- Joins a column of a gantry to the beam that lies on it. Datum: the middle of the joint; x runs along the beam.
- Above: a flat steel saddle, 150 mm wide in y, with four M16 threads at x ±140, y ±50. Two 12 mm dowels stand 16 mm out of it at x ±140, y 0. Their pitch may vary a little.
- Below: a 120 x 120 mm steel tube that runs along y under the middle. The part stays on it for good. The bolts go in from below, beside the tube.
- Load: 9.2 kN down, acting 175 mm in front of the middle.
- The top must end up square to the column.
- The beam must be lifted off and put back without lining it up again.
- Indoors, painted with the column. 120 a year.

The load acts 100 mm in front of the plate's front edge, so the joint tries to open at the back. Each rear bolt then takes 9.2 x 100 / (2 x 125) = 3.7 kN, which is little for an M16.

That bolt pulls 80 mm out from the tube's wall. Over half of the plate's 150 mm width, 22 mm of thickness keeps the bending stress at about 49 MPa, so S235 will do. The outline, 340 x 150, leaves 30 mm from the bolts' middles to the ends.

It is laser-cut from 25 mm plate and welded on, and only then faced to 22 mm, because welding pulls it out of square. The holes are made in the same set-up. Bolt holes are 17.5 mm. One dowel gets a round hole of 12.04 mm, the other a slot of that width, 20 mm long along x. So the beam returns to its place and the dowels' pitch needn't match.

CAD program (CadQuery, mm):

```python
"""Head plate."""

import cadquery as cq

CLEAR = {4: 4.5, 5: 5.5, 6: 6.6, 8: 9, 10: 11, 12: 13.5, 16: 17.5}
DOWEL_PLAY = 0.04
HEAD_PLATE = (340, 150, 22)
HEAD_BOLTS = (280, 100)
HEAD_DOWEL = 12
HEAD_SLOT = 20


def row(count, pitch, y=0, x=0):
    return [(x + (k - (count - 1) / 2) * pitch, y) for k in range(count)]


HEAD_DOWELS = row(2, HEAD_BOLTS[0])

plate = (
    cq.Workplane("XY")
    .box(*HEAD_PLATE, centered=(True, True, False))
    .edges("|Z")
    .fillet(5)
)
top = plate.faces(">Z").workplane(origin=(0, 0, HEAD_PLATE[2]))
plate = top.rarray(*HEAD_BOLTS, 2, 2).hole(CLEAR[16])
plate = (
    plate.faces(">Z")
    .workplane(origin=(0, 0, HEAD_PLATE[2]))
    .pushPoints(HEAD_DOWELS[:1])
    .hole(HEAD_DOWEL + DOWEL_PLAY)
)
head_slot = (
    cq.Workplane("XY")
    .pushPoints(HEAD_DOWELS[1:])
    .slot2D(HEAD_SLOT, HEAD_DOWEL + DOWEL_PLAY)
    .extrude(HEAD_PLATE[2])
)

result = plate.cut(head_slot)
```
